The lower body of an indoor robot has an open slot round its front for a laser scanner. This part is the strip of body above that slot, and it holds four distance sensors. Heights are from the floor; y runs to the rear from the wheel axle.
- It fills the height from 203 to 266 mm.
- Its outer face continues the body below: a front bow of 1,400 mm radius, foremost at y = -265, corners of 18 mm radius, and sides 470 apart.
- It meets the 1.5 mm steel side walls at y = -220, flush and without a visible joint.
- Sensors: 22 mm bodies with 26 mm collars and snap barbs 1.8 mm behind the collar, spreading to 23.6. Centres are 236 high, at 60 and 180 mm either side of the middle, each square to the bow.
- Knocks from chairs; wiped daily.
- 300 a year.

An invisible joint to steel walls means welding and dressing, so the strip is the same material, 1.5 mm DC01. That also suits the barbs, which sit 1.8 mm behind the collar and leave 0.3 mm for paint and play.

The blank is laser cut flat with its four holes, which is far easier than drilling them square to a curve later. The holes are 22.4 mm, so the 22 mm bodies enter freely and the barbs catch 0.6 mm behind each edge. About 19 mm of steel remains above them and 22 below.

Bending order shapes the ends. The shallow bow is rolled first, on the flat blank. The brake then forms each 18 mm corner in several strokes. For that it needs something straight to lie on the die, so each corner ends in a 10 mm straight tail, and 5 mm of flat separates it from the bow. The tails also put the weld on a flat face, where it is easy to dress.

CAD program (FreeCAD, mm):

```python
"""Sensor band. The front above the lidar slot, with the four sensor holes; butt-welded to the sides and dressed flush.
The part's z = 0 is its lower edge, 203 mm above the floor; x and y are the robot's."""

import FreeCAD as App
import Part
from FreeCAD import Vector
from math import asin, atan2, cos, hypot, pi, sin

HALF_W = 235
FRONT = -265
BOW_R, CORNER_R = 1400, 18
LAND = 5  # flat between the corner and the bow
BAND_TAIL = 10
SLOT_Z = 178
SLOT_H = 25
BAND_Z = 268
BAND_GAP = 2
RIM_Z = BAND_Z - BAND_GAP
SHEET = 1.5
SONAR_PITCH = 120
SONAR_Z = 236
SONAR_HOLE = 22.4
BOW_Y, CORNER_X = FRONT + BOW_R, HALF_W - CORNER_R
BOW_ANGLE = asin(CORNER_X / hypot(BOW_R - CORNER_R, LAND)) - atan2(LAND, BOW_R - CORNER_R)
CORNER_Y = BOW_Y - (BOW_R - CORNER_R) * cos(BOW_ANGLE) + LAND * sin(BOW_ANGLE)
Z = Vector(0, 0, 1)
SIDES = (1, -1)  # the robot's left, then its right


def pair(x, y):
    return [Vector(s * x, y, 0) for s in SIDES]


def sonar_places():
    """Points on the bow, each with its outward direction."""
    angles = [asin((k - 1.5) * SONAR_PITCH / BOW_R) for k in range(4)]
    return [(Vector(BOW_R * sin(a), BOW_Y - BOW_R * cos(a), SONAR_Z), Vector(sin(a), -cos(a), 0)) for a in angles]


def bow_points(inset, side=1):
    """End of the bow, and start of the corner, on a line inside the plan."""
    out = Vector(side * sin(BOW_ANGLE), -cos(BOW_ANGLE), 0)
    along = Vector(side * cos(BOW_ANGLE), sin(BOW_ANGLE), 0)
    end = Vector(0, BOW_Y, 0) + out * (BOW_R - inset)
    return end, end + along * LAND


def plan(inset, rear):
    """The robot's outline from above: straight sides, round front corners and the bow."""
    sides = []
    middle = (BOW_ANGLE - pi / 2) / 2
    r = CORNER_R - inset
    for s in SIDES:
        end, start = bow_points(inset, s)
        corner_mid = Vector(s * (CORNER_X + r * cos(middle)), CORNER_Y + r * sin(middle), 0)
        corner_end = Vector(s * (HALF_W - inset), CORNER_Y, 0)
        sides.append([
            Part.LineSegment(end, start).toShape(),
            Part.Arc(start, corner_mid, corner_end).toShape(),
            Part.LineSegment(corner_end, Vector(s * (HALF_W - inset), rear, 0)).toShape(),
        ])
    left, right = sides
    back = Part.LineSegment(*pair(HALF_W - inset, rear)).toShape()
    bow = Part.Arc(bow_points(inset, -1)[0], Vector(0, FRONT + inset, 0), bow_points(inset)[0]).toShape()
    return Part.Face(Part.Wire(left + [back] + right[::-1] + [bow]))


foot = SLOT_Z + SLOT_H
band = plan(0, CORNER_Y + BAND_TAIL).extrude(Z * (RIM_Z - foot))
band = band.cut(plan(SHEET, CORNER_Y + BAND_TAIL).extrude(Z * (RIM_Z - foot)))
for place, out in sonar_places():
    band = band.cut(Part.makeCylinder(SONAR_HOLE / 2, 10, place - Z * foot - out * 5, out))

result = band
Part.show(result)
```
